The rear of an octagonal television cabinet needs a cover that the owner can take off to change the lamp. Its walls have inner faces 162.5 mm from the axis and a covering that ends at 172 mm, whose edge must be hidden. Screws of 2.9 mm, 25 mm long under the head, come inward from the covering through the middle of every wall but the bottom one, 4.5 mm ahead of the walls' rear ends; the lamp's bulb begins 11.5 mm ahead of those ends. Inside, a 305 mm disc spins at 1,200 rpm, and about 17 W of heat must leave without admitting a finger. Lamp terminals at 180 V lie within 35 mm of the vertical centre line, where nothing may be open; 300 a year.

The cover is 12 mm plywood, because the screws enter its edge and need wood on both sides. A 3 mm rim, 350 mm across flats, closes on the walls' ends and hides the covering's edge. The remaining 9 mm fits inside the walls with 0.5 mm of play all round, and a 2 mm chamfer leads it in. It stops 2.5 mm short of the bulb.

Seven 2 mm pilot holes enter the edge midway between rim and inner face. They are 17 mm deep, 2 mm more than the screws reach.

The spinning disc throws air outward, so the vents are in rings: two at 55 and 68 mm radius let air in, and one at 130 mm lets it out. All 68 vents are 5 mm, too small for a finger, and none comes within 38 mm of the vertical centre line.

The part in FreeCAD (millimetres):

```python
"""Back panel. Its outer face is at z = 0 and z runs toward the cabinet's front, so the walls' rear ends are at z = RIM; y is up.

DEPTH, BACK_Y and BACK_SCREW_Y are measured back from the cabinet's front face.
"""

from math import cos, radians, sin
import FreeCAD as App
import Part
from FreeCAD import Vector

SIDES = 8
CORNER = 360 / SIDES
MITRE = CORNER / 2
APOTHEM = 175
DEPTH = 140
RIM = 3  # the panels' rims are this thick and stand this far beyond the covering
BACK_T = 12
WALL_T = 9
COVER_T = 0.5
SHELL = APOTHEM - RIM - COVER_T
INSIDE = SHELL - WALL_T
BACK_Y = DEPTH - BACK_T
BACK_PLAY, BACK_LEAD_IN = 0.5, 2
BACK_SCREW_Y = BACK_Y + (BACK_T - RIM) / 2
BACK_SCREW_SIDES = [k for k in range(SIDES) if k != SIDES / 2]
BACK_PILOT_DEEP = 17
VENT_D, VENT_RINGS = 5, [(55, 24), (68, 24), (130, 48)]  # radius, count: the disc draws air in at the inner rings and throws it out at the outer
VENT_FREE_X = 40  # no vent lies behind or above the lamp's terminals
PILOT_29 = 2


def polar(r, angle):
    return r * cos(radians(angle)), r * sin(radians(angle))


def octagon(apothem, height):
    points = [Vector(*polar(apothem / cos(radians(MITRE)), MITRE + k * CORNER), 0) for k in range(SIDES)]
    return Part.Face(Part.makePolygon(points + points[:1])).extrude(Vector(0, 0, height))


def vents():
    rings = [polar(r, (i + 0.5) * 360 / count) for r, count in VENT_RINGS for i in range(count)]
    return [(x, y) for x, y in rings if abs(x) > VENT_FREE_X]


plug = octagon(INSIDE - BACK_PLAY, BACK_T)
plug = plug.makeChamfer(BACK_LEAD_IN, [e for e in plug.Edges if e.BoundBox.ZMin > RIM])
panel = octagon(APOTHEM, RIM).fuse(plug).removeSplitter()

holes = [Part.makeCylinder(VENT_D / 2, BACK_T + 2, Vector(x, y, -1)) for x, y in vents()]

pilot = Part.makeCylinder(
    PILOT_29 / 2,
    BACK_PILOT_DEEP,
    Vector(0, INSIDE - BACK_PLAY, DEPTH - BACK_SCREW_Y),
    Vector(0, -1, 0),
)
for k in BACK_SCREW_SIDES:
    holes.append(pilot.rotated(Vector(0, 0, 0), Vector(0, 0, 1), k * CORNER))

result = panel.cut(holes)
Part.show(result)
```
